Lower half of a valve's switch box, 3,000 a year, IP65, with joints to IEC 60079-1. The datum is the underside on the shaft's axis. Four M6 bolts on 50 x 50 mm hold it from below. The 10 mm shaft turns in a 13 mm bush, 18 mm long. The cover meets it at z 46 with M6 screws at x -58.5 and 72.5, y ±50.5, and at x 0, y ±51.5; a 2 mm O-ring lies in a 114 x 78 mm loop centred on x 7. Inside, two switches stand at z 23.8 on M3 screws at (-23.85, -11.1) and (-34.15, 11.1), a terminal strip 64 mm long at z 20 on M3 at x 30, y ±8, and an M4 earth screw at x 51, z 14. G3/4 cable entries face outward at x 47, y ±75, z 20.

The flameproof joint rules the shape. Outside the seal's groove it needs 12.5 mm of unbroken face, or 8 mm to a screw hole, so the flange is 144 x 115 mm round a cavity of 104 x 73 mm. A flange that broad and solid should have no pores where it is machined, so I choose gravity die casting in A356, then milling and powder coating with the joint masked.

The floor is 4 mm and the side walls 5.5 mm. No screw hole may open into the box from outside: the bolt holes from below are blind, in bosses 14 mm across that leave over 3 mm of metal round and above them. The bush has a boss of its own, 18 mm high.

Switches, strip and earth screw stand on drafted posts at their own heights, with a rib under the strip. The cable entries are thick bosses, cored out from below to save metal. The six lugs are 14 mm deep for their threads.

The part in FreeCAD (millimetres):

```python
"""Box base."""

import FreeCAD as App
import Part
from FreeCAD import Vector
from math import copysign, radians, tan

X = Vector(1, 0, 0)
Y = Vector(0, 1, 0)
Z = Vector(0, 0, 1)
TAP_DRILL = {3: 2.5, 4: 3.3, 5: 4.2, 6: 5, 13.16: 11.8, 26.44: 24.5}
PITCH = {3: 0.5, 4: 0.7, 5: 0.8, 6: 1, 13.16: 1.337, 26.44: 1.814}
G34 = 26.44


def tapped(at, along, size, length):
    return at, along, TAP_DRILL[size], length + round(1.5 * PITCH[size] + 0.5), size, length


def corners(a, b):
    return [(i * a / 2, j * b / 2) for i in (-1, 1) for j in (-1, 1)]


SEAL_GROOVE = (2.5, 1.5)
BOX_SCREWS = corners(50, 50)
BOX_X, BOX_L, BOX_W, BASE_H, WALL, SIDE_WALL, RIM_T = 7, 144, 115, 46, 4, 5.5, 6
BASE_X, BASE_W, LUG, BASE_LUG_H = (-48, 67), 84, (19, 20), 14
ENTRY_X, ENTRY_Z, ENTRY_Y, ENTRY_W, ENTRY_BOSS_D = 47, 20, 75, 40, 32  # G3/4 cable entries
UNDER_RIM = BASE_H - RIM_T
BASE_RIB_Y, BASE_RIB_W = 26, 24
LID_SCREWS = [*[(BOX_X + x, y) for x, y in corners(131, 101)], (0, -51.5), (0, 51.5)]
BOX_SEAL = (114, 78, 7.5)  # length, width and corner of the seal's path
BOLT_BOSS = (14, 18)
BOX_BUSH_D = 13
BOX_BUSH_L = 18
SWITCH_X = -29
SWITCH_Z = 23.8
SWITCH_SCREWS = [(SWITCH_X + 5.15, -11.1), (SWITCH_X - 5.15, 11.1)]
STRIP_X, STRIP_Z, WAY, EARTH = 30, 20, 8, (51, 0, 14)
STRIP_SCREWS = [(STRIP_X, -WAY), (STRIP_X, WAY)]
BASE_HOLES = [
    ((0, 0, BOX_BUSH_L), -Z, 12.7, BOX_BUSH_L + 2, BOX_BUSH_D, BOX_BUSH_L + 1),
    *[tapped((x, y, 0), Z, 6, 11.5) for x, y in BOX_SCREWS],
    *[tapped((x, y, BASE_H), -Z, 6, BASE_LUG_H + 2) for x, y in LID_SCREWS],
    *[tapped((x, y, SWITCH_Z), -Z, 3, 10.5) for x, y in SWITCH_SCREWS],
    *[tapped((x, y, STRIP_Z), -Z, 3, 7.5) for x, y in STRIP_SCREWS],
    tapped(EARTH, -Z, 4, 7.5),
    *[((ENTRY_X, s * ENTRY_Y, ENTRY_Z), Y * -s, TAP_DRILL[G34], ENTRY_Y - 33, G34, 16, 180) for s in (-1, 1)],
]


def profile(points):
    """A face in the XZ plane."""
    return Part.Face(Part.makePolygon([Vector(x, 0, z) for x, z in points + points[:1]]))


def turn(rows, at=(0, 0, 0), along=Z):
    """Revolves an outline of (diameter, length) rows."""
    body = profile([(d / 2, z) for d, z in rows]).revolve(Vector(), Z, 360)
    body.Placement = App.Placement(Vector(*at), App.Rotation(Z, along))
    return body


def post(d, length, at=(0, 0, 0), along=Z, draft=0):
    """A round boss or pocket, d at its root."""
    return turn([(0, 0), (d, 0), (d - 2 * length * tan(radians(draft)), length), (0, length)], at, along)


def block(length, width, corner, at, height, draft=0, blend=0):
    """A rounded rectangle, drawn at a point and pulled up or down; blend rounds its far end."""
    h = abs(height)
    inset = h * tan(radians(draft))
    x, y = length / 2 - corner, width / 2 - corner

    def slab(a, b):
        section = profile([(-a / 2, 0), (a / 2, 0), (a / 2 - inset, h), (inset - a / 2, h)])
        return section.extrude(Vector(0, 2 * b, 0)).translated(Vector(0, -b, 0))

    # two crossing slabs, with a quarter of a cone in each corner
    quarter = profile([(0, 0), (corner, 0), (corner - inset, h), (0, h)]).revolve(Vector(), Z, 90)
    pieces = [slab(width, x).rotated(Vector(), Z, 90)]
    for i, (cx, cy) in enumerate([(x, y), (-x, y), (-x, -y), (x, -y)]):
        pieces.append(quarter.rotated(Vector(), Z, 90 * i).translated(Vector(cx, cy, 0)))
    body = slab(length, y).multiFuse(pieces).removeSplitter()
    if blend:
        body = body.makeFillet(blend, [e for e in body.Edges if e.BoundBox.ZMin > h / 2])
    if height < 0:
        body = body.rotated(Vector(), X, 180)
    return body.translated(Vector(*at))


def bore(at, along, d, depth, size, length, point=140):
    """A hole drilled d x depth, then tapped or reamed to size x length."""
    tip = depth + d / 2 / tan(radians(point / 2))
    return turn([(0, -0.5), (size, -0.5), (size, length), (d, length), (d, depth), (0, tip)], at, along)


def box_seal(grown):
    return block(BOX_SEAL[0] + 2 * grown, BOX_SEAL[1] + 2 * grown, BOX_SEAL[2] + grown,
                 (BOX_X, 0, BASE_H), -SEAL_GROOVE[1])


middle, length = sum(BASE_X) / 2, BASE_X[1] - BASE_X[0]
part = block(BOX_L, BOX_W, 4, (BOX_X, 0, UNDER_RIM), RIM_T, 1.5)

# The six screw lugs, under the rim
lug_h = RIM_T - BASE_LUG_H
under = block(BOX_L, BOX_W, 4, (BOX_X, 0, UNDER_RIM), lug_h, 1.5)
for x, y in LID_SCREWS:
    corner = (BOX_X + copysign(BOX_L / 2, x) if x else 0, copysign(BOX_W / 2, y), UNDER_RIM)
    pad = block(2 * LUG[0] if x else LUG[1], 2 * LUG[1], 2, corner, lug_h, 1.5)
    part = part.fuse(under.common(pad))

part = part.fuse(block(length, BASE_W, 4, (middle, 0, UNDER_RIM), -UNDER_RIM, 1))
part = part.fuse(block(ENTRY_W, 2 * ENTRY_Y + 2, 2, (ENTRY_X, 0, UNDER_RIM), -UNDER_RIM, 1))
rib_x = BOX_X + BOX_L / 2 - 10.2
for s in (-1, 1):
    part = part.fuse(block(20, BASE_RIB_W, 2, (rib_x, s * BASE_RIB_Y, UNDER_RIM), -UNDER_RIM, 1))
    part = part.cut(block(10, BASE_RIB_W - 2 * WALL, 2.5, (rib_x + 1, s * BASE_RIB_Y, 0), UNDER_RIM, 2, 1))
    # the entry is cored out round its boss
    core = block(ENTRY_W - 2 * WALL, 29, 2, (ENTRY_X, s * 57, 0), 11, 3)
    part = part.cut(core.cut(post(ENTRY_BOSS_D, ENTRY_Y, (ENTRY_X, 0, ENTRY_Z), Y * s)))

part = part.cut(
    block(length - 2 * SIDE_WALL, BASE_W - 2 * SIDE_WALL, 5, (middle, 0, BASE_H), WALL - BASE_H, 1.5, 2)
)
part = part.fuse(block(WALL, 7 * WAY, 1.5, (STRIP_X, 0, WALL), STRIP_Z - WALL, 2))  # rib under the terminal strip
bosses = [
    ((0, 0), 23, BOX_BUSH_L),
    *[(p, *BOLT_BOSS) for p in BOX_SCREWS],
    *[(p, 9, SWITCH_Z) for p in SWITCH_SCREWS],
    *[(p, 9, STRIP_Z) for p in STRIP_SCREWS],
    (EARTH[:2], 10, EARTH[2]),
]
for at, d, top in bosses:
    boss = post(d, top - WALL, (*at, WALL), Z, 2.5)
    if at in STRIP_SCREWS:
        boss = boss.rotated(Vector(*at, 0), Z, 90)  # hides the seam of the cone in the rib
    part = part.fuse(boss)

for s in (-1, 1):
    part = part.cut(
        Part.makeBox(2 * ENTRY_W, 10, 2 * BASE_H,
                     Vector(ENTRY_X - ENTRY_W, s * (ENTRY_Y + 5) - 5, ENTRY_Z - BASE_H))
    )
part = part.cut(box_seal(SEAL_GROOVE[0] / 2).cut(box_seal(-SEAL_GROOVE[0] / 2)))
for hole in BASE_HOLES:
    part = part.cut(bore(*hole))

result = part.removeSplitter()
Part.show(result)
```
